This part closes the upper end of a folded-foil heat exchanger core. Positions: mm from that end's centre, seen from the front.
- The 0.2 foil forms 24 channels, 9.4 pitch and 75 deep, open to front and back in turn. Plug the 12 front-opening ones, starting at the far right; leave the others open.
- Side plates stand 232.8 apart inside.
- The case is 237 wide and 88.5 deep inside, its front corners rounded to 6; foam wedges, from 3 to 11 above, narrow its rear 23 from 233 to 221. Foam tape, 8 wide and 5 thick, slides in from the front and must seal, squeezed 35% on the hard walls.
- A stop rail 11 above has a notch 16 wide, centred 70.5 left, its floor 38.2 behind centre.
- An M4 lock screw enters from the front, 21 up and 70.5 left, onto a seat 24.2 behind centre.
- The lower rail's notch, 89.3 right, must refuse this part.
- −5 to 55 °C; straight-opening mould; 2,000 a year.

Plugging, sealing, keying and locking all happen at this one end, so I combine them in a single ABS V0 moulding.

A 2 mm plate carries 12 plugs that reach 8 mm into the core. They are 8.2 mm wide in 9.2 mm channels, which leaves 0.5 mm all round for elastic sealant. They are hollow with 1.5 mm walls. Windows between them let air into the open channels, and two tongues locate the side plates.

The rim is 230.5 x 82 mm, so the gap to the hard walls is 3.25 mm and the 5 mm tape is squeezed by 35% there. Its rear sides slope like the foam wedges, so the tape meets its seat there only at the end of the travel. The plate stands out past the rim and backs the tape's edge.

Two ribs form a key 13.2 mm wide, with 1.4 mm of play on each side in its notch. At the lower rail it would miss the notch's centre by 18.8 mm. Between the ribs is a forked ear for the lock screw; its open slot needs no side pin.

The part in FreeCAD (millimetres):

```python
"""Top comb. From the centre of the core's end, x runs to the right, y to the front and z down into the core."""

import math

import FreeCAD as App
import Part
from FreeCAD import Vector

DEPTH = 96
SHEET = 1
RIM = 25
WALL = 2.5
RIB_H = 4
FACE = DEPTH - RIB_H
CEILING = FACE - WALL
COVE = 6  # the case's front inside corners, which the tape fills
MIDDLE = (SHEET + CEILING) / 2
BOND_GAP = 0.5
M4_CLEAR = 4.5
FOLD, CORE_WALLS = 9.4, 25
CORE_L, CORE_H, FOIL = 310, 75, 0.2
CORE_W = (CORE_WALLS - 1) * FOLD
CHANNELS = [(n + 0.5) * FOLD - CORE_W / 2 for n in range(CORE_WALLS - 1)]
CASSETTE_W = 234
SIDE_T = 0.6
COMB_W, COMB_H, COMB_T, COMB_RIM, COMB_PLUG, COMB_SHOULDER = 230.5, 82, 2, 10, 8, 1.5
WEDGE, WEDGE_H = 6, RIM - 2 * SHEET  # at the rear the tape seats on the slope of the foam wedges
RAIL_Y = -FOLD
LOCK_X, LOCK_H, EAR_T, KEY_GAP, KEY_T = 176, 20, 2.5, 10, 1.6
NOTCH_Y = CHANNELS[-4]


def mirrored(*half):
    return [*half, *[(-x, y) for x, y in reversed(half)]]


def comb_rim(z, grown=0):
    """Narrows to the rear like the foam wedges; at the front it follows the case's rounded corners."""
    x, y = COMB_W / 2, COMB_H / 2
    corners = [Vector(px, py, z) for px, py in mirrored((x - WEDGE, -y), (x, WEDGE_H - y), (x, y))]
    radius = COVE / 2 + grown
    arcs = []
    for before, corner, after in zip(corners[-1:] + corners[:-1], corners, corners[1:] + corners[:1]):
        u = (before - corner).normalize()
        v = (after - corner).normalize()
        centre = corner + (u + v) * (COVE / 2 / u.cross(v).Length)
        arcs.append((
            centre + Vector(-u.y, u.x, 0) * radius,
            centre - (u + v).normalize() * radius,
            centre + Vector(v.y, -v.x, 0) * radius,
        ))
    edges = []
    for arc, following in zip(arcs, arcs[1:] + arcs[:1]):
        edges += [Part.Arc(*arc).toShape(), Part.makeLine(arc[2], following[0])]
    return Part.Wire(edges)


def rectangle(x, z, width, height):
    w, h = width / 2, height / 2
    return Part.makePolygon([Vector(x + i * w, j * h, z) for i, j in ((-1, -1), (1, -1), (1, 1), (-1, 1), (-1, -1))])


def tapered_rim(z, amount, taper, grown=0):
    inset = abs(amount) * math.tan(math.radians(taper))
    return Part.makeLoft([comb_rim(z, grown), comb_rim(z + amount, grown - inset)], True, True)


def tapered_bar(x, z, width, height, amount, taper):
    inset = abs(amount) * math.tan(math.radians(taper))
    end = rectangle(x, z + amount, width - 2 * inset, height - 2 * inset)
    return Part.makeLoft([rectangle(x, z, width, height), end], True, True)


key = -RAIL_Y - NOTCH_Y

wide, high = FOLD - FOIL - 2 * BOND_GAP, CORE_H - 2 * (FOIL + BOND_GAP)
ear, screw = SHEET + LOCK_H + EAR_T / 2 - MIDDLE, CORE_L / 2 - LOCK_X

plate_h = COMB_H + 2 * COMB_SHOULDER
part = Part.makeBox(CASSETTE_W, plate_h, COMB_T, Vector(-CASSETTE_W / 2, -plate_h / 2, -COMB_T))  # its edge backs the seal
part = part.makeFillet(3, [e for e in part.Edges if abs(e.BoundBox.ZLength - COMB_T) < 0.01])
part = part.fuse(tapered_rim(0, -COMB_RIM, 0.6)).removeSplitter()
part = part.cut(tapered_rim(-COMB_RIM, COMB_RIM - COMB_T, 1, -1.7))

plugs = [tapered_bar(x, 0, wide, high, COMB_PLUG, 1) for x in CHANNELS[1::2]]
tongue_x = (CASSETTE_W - 2 * (SIDE_T + BOND_GAP) - KEY_T) / 2
for x in (-tongue_x, tongue_x):  # tongues in the side plates
    plugs.append(tapered_bar(x, 0, KEY_T, high, COMB_PLUG, 1))
part = part.fuse(plugs).removeSplitter()

for places, less, depth in ((CHANNELS[1::2], 3, COMB_T + COMB_PLUG - 1.5), (CHANNELS[::2], 0.2, COMB_T)):  # hollows and windows
    inside = tapered_rim(-COMB_T, depth, 1, -2)
    part = part.cut([tapered_bar(x, -COMB_T, wide - less, high - less, depth, 1).common(inside) for x in places])

# the key: two ribs
slope = Part.makeBox(CASSETTE_W, 2 * COMB_H, 20, Vector(-CASSETTE_W / 2, -COMB_H, -20))
slope.rotate(Vector(0, 0, 0), Vector(1, 0, 0), 13)
slope.translate(Vector(0, ear + 6, screw - 6))
rib_x = (KEY_GAP + KEY_T) / 2
ribs = [
    tapered_bar(x, -COMB_T, KEY_T, high, screw - 6 + COMB_T, 0.55).cut(slope)
    for x in (key - rib_x, key + rib_x)
]

# forked ear between them, for the lock screw
outline = mirrored((EAR_T / 2, screw - 5), (EAR_T / 2, screw + 5), (EAR_T / 2 + 0.15, 0))
points = [Vector(key - rib_x, ear + y, z) for y, z in outline]
fork = Part.Face(Part.makePolygon(points + points[:1])).extrude(Vector(KEY_GAP + KEY_T, 0, 0))
part = part.fuse(ribs + [fork]).removeSplitter()

slot_w = M4_CLEAR + 0.3
slot_end = screw - 6 + (19 - slot_w) / 2
slot = Part.makeBox(slot_w, 2 * EAR_T, slot_end - (screw - 6), Vector(key - slot_w / 2, ear - EAR_T, screw - 6))
slot = slot.fuse(Part.makeCylinder(slot_w / 2, 2 * EAR_T, Vector(key, ear - EAR_T, slot_end), Vector(0, 1, 0)))
part = part.cut(slot).removeSplitter()

result = part
Part.show(result)
```
